Each motor pod of a drone grips the end of its arm in a split clamp. The lower half belongs to the pod; this part is the upper half. Origin: where the rotor's axis meets the arm's axis; x outward, z along the rotor's axis.

- Tube: carbon, 30 mm outside, with a thin wall that mustn't be crushed. It ends at x = -39 and rises 4 degrees toward the hinge.
- Lower half: flat top at z = 2.75, M3 threads at x = -68.5 and -58.5, y = ±19.5. Two more M3 screws, near x = -52 and -58, pass up through it into a metal ferrule in the tube, and keep the pod from turning or sliding on the arm.
- Thrust: up to 116 N upward at the origin.
- Above z = 8 a bell of 34 mm radius spins round the rotor's axis. Keep clear of it.
- Vibration, spray and hosing.
- 6,000 a year, fitted and removed with a hex key.

Thrust outside the clamp tips the pod, so the tube bears up against this cap near its hinge end. With the tube's two contacts taken 23 mm apart, at x = -45 and -68, that force is 116 x 45 / 23 = 227 N. The two screws at x = -68.5 take nearly all of it, about 110 N each.

The cap is die cast in A380, usable without machining: a half ring of 35 mm outside and 30.04 mm inside, about 2.5 mm thick, whose axis has the tube's 4-degree slope. It runs from x = -74 to -35.5 and stops 1.5 mm short of the bell.

Collars 6.6 mm across surround the screw holes and stand 1.8 mm below the ears. They leave 0.2 mm of closing before they land on the lower half. That limits the squeeze on the thin tube however hard someone tightens, and keeps the ears from bending inward.

The recesses for the screw heads taper to 6 mm across at the seat. An M3 cap head measures 5.5 mm, and a knurled one up to 5.68 mm, so in recesses of 5.48 mm the heads at x = -68.5 could catch on the ring before they sit flat. About 2 mm of ring remains beside the recesses.

The part in FreeCAD (millimetres):

```python
"""Clamp cap."""

import math
import FreeCAD as App
import Part
from FreeCAD import Vector

POD_TILT = 4  # the rotors lean in
TUBE_D = 30
CLAMP_END, CLAMP_CAP_END, CLAMP_D, CLAMP_SPLIT, CLAMP_SLIT, CLAMP_DRAFT = -74, -35.5, 35, 2.75, 2, 3.5
CLAMP_SCREWS = [(x, y) for x in (-68.5, -58.5) for y in (-19.5, 19.5)]
CLAMP_CLOSE = 0.2  # what the screws draw the cap down before its collars bear


def sin(degrees):
    return math.sin(math.radians(degrees))


def cos(degrees):
    return math.cos(math.radians(degrees))


def tan(degrees):
    return math.tan(math.radians(degrees))


TUBE_IN_POD = Vector(-cos(POD_TILT), 0, sin(POD_TILT))  # toward the hinge


def oblong(x0, x1, y0, y1, z):
    return Part.makePolygon([Vector(x0, y0, z), Vector(x1, y0, z), Vector(x1, y1, z), Vector(x0, y1, z), Vector(x0, y0, z)])


def slot(a, b, width, z):
    """A bar with round ends, from centre a to centre b, which lie along x."""
    (x0, y), (x1, _) = a, b
    r = width / 2
    return Part.Wire([
        Part.LineSegment(Vector(x0, y - r, z), Vector(x1, y - r, z)).toShape(),
        Part.Arc(Vector(x1, y - r, z), Vector(x1 + r, y, z), Vector(x1, y + r, z)).toShape(),
        Part.LineSegment(Vector(x1, y + r, z), Vector(x0, y + r, z)).toShape(),
        Part.Arc(Vector(x0, y + r, z), Vector(x0 - r, y, z), Vector(x0, y - r, z)).toShape(),
    ])


def pegs(d, places, z0, z1, draft):
    """Round bosses or holes of diameter d at z0; they narrow toward z1."""
    length = abs(z1 - z0)
    way = Vector(0, 0, math.copysign(1, z1 - z0))
    return [Part.makeCone(d / 2, d / 2 - length * tan(draft), length, Vector(x, y, z0), way) for x, y in places]


def rod(d, z0, z1):
    """A round bar along the tube."""
    return Part.makeCylinder(d / 2, z1 - z0, TUBE_IN_POD * z0, TUBE_IN_POD)


def clamp_ears(z0, z1):
    ears = []
    for side in (-1, 1):
        a, b = [(x, y) for x, y in CLAMP_SCREWS if y * side > 0]
        ears.append(Part.makeLoft([slot(a, b, 8.4, z0), slot(a, b, 8.4 - 2 * (z1 - z0) * tan(1.5), z1)], True, True))
    return ears


CLAMP_HIGH = CLAMP_SPLIT + CLAMP_SLIT + 4.5


def make_clamp_cap():
    bottom = CLAMP_SPLIT + CLAMP_SLIT
    inset = (30 - bottom) * tan(CLAMP_DRAFT)
    block = Part.makeLoft([
        oblong(CLAMP_END, CLAMP_CAP_END, -30, 30, bottom),
        oblong(CLAMP_END + inset, CLAMP_CAP_END - inset, -30 + inset, 30 - inset, 30),
    ], True, True)
    cap = rod(CLAMP_D, 28, 80).common(block)
    cap = cap.multiFuse(clamp_ears(bottom, CLAMP_HIGH)).removeSplitter()
    # collars, which keep the ears from bending in
    cap = cap.multiFuse(pegs(6.6, CLAMP_SCREWS, bottom, CLAMP_SPLIT + CLAMP_CLOSE, 3)).removeSplitter()
    cap = cap.cut(rod(TUBE_D + 0.04, 30, 90))
    cap = cap.cut(pegs(3.6, CLAMP_SCREWS, CLAMP_SPLIT, CLAMP_HIGH, 1.5))
    cap = cap.cut(pegs(6.73, CLAMP_SCREWS, 30, CLAMP_HIGH, 1))  # recesses for the screw heads, 6 across at the seat
    return cap.removeSplitter()


result = make_clamp_cap()
Part.show(result)
```
